Design the seat for the battery of a robot that drives on sloping solar panels and is carried by hand at any angle.

1. Battery: 260 (x) × 170 (y) × 90 mm high, 4.3 kg. Plugs leave its front face from 58 mm above its base.
2. The bay's flat floor has two M5 studs at x ±152, y 0, measured from the battery's centre.
3. A separate strap runs over the pack along x, stops it endwise, and clamps on the same two studs. Its 40 mm wide feet need flat ground beside the pack.
4. The seat must stop the battery sliding in y, with up to 42 N when the machine is carried on edge.
5. The battery must lift straight out.
6. Room: x ±170, y −95 to 150. The bay is dry but may see condensation.
7. 200 a year.

The strap already holds the pack down and endwise, so the seat only has to stop it in y. A channel does that: a flat floor with a lip along the front and one along the rear, and open ends.

The lips stand 171 mm apart inside, which gives the 170 mm pack half a millimetre each side. They are 25 mm high over all, enough to guide the pack in and well below the plugs at 58 mm. Each runs the full length, so 42 N is spread over 260 mm of contact, and 1.5 mm sheet is ample.

The floor is 330 mm long and extends 35 mm beyond the pack at each end. There it has a 5.5 mm hole for the stud and flat room for the strap's foot, so one pair of nuts clamps strap and tray together.

Two 105 × 130 mm windows lighten the floor. Laser cut from 5052, two folds, anodised.

CAD program (CadQuery, mm):

```python
"""Battery tray."""

import cadquery as cq

SIDES = (1, -1)  # left, right
UP = (True, True, False)
CLEAR = {3: 3.4, 4: 4.5, 5: 5.5, 6: 6.6, 8: 9.0, 10: 10.5, 12: 13}  # clearance holes
THIN, THIN_R = 1.5, 1.5
TRAY_X = 165
BATTERY = (260, 170, 90)
BATTERY_STUD_X = 152

bend, half, lip = THIN + THIN_R, BATTERY[1] / 2 + 0.5 + THIN, 22

inside = (
    cq.Workplane("XY", origin=(0, 0, THIN))
    .box(2 * TRAY_X, 2 * (half - THIN), lip + bend - THIN, centered=UP)
    .edges("|X and <Z")
    .fillet(THIN_R)
)
windows = (
    cq.Workplane("XY")
    .pushPoints([(s * (BATTERY[0] / 2 - 5) / 2, 0) for s in SIDES])
    .rect(BATTERY[0] / 2 - 25, BATTERY[1] - 40)
    .extrude(THIN)
    .edges("|Z")
    .fillet(12)
)
stud_holes = (
    cq.Workplane("XY")
    .pushPoints([(s * BATTERY_STUD_X, 0) for s in SIDES])
    .circle(CLEAR[5] / 2)
    .extrude(THIN)
)

tray = (
    cq.Workplane("XY")
    .box(2 * TRAY_X, 2 * half, lip + bend, centered=UP)
    .edges("|X and <Z")
    .fillet(bend)
    .cut(inside)
    .cut(windows)
    .cut(stud_holes)
)

result = tray
```
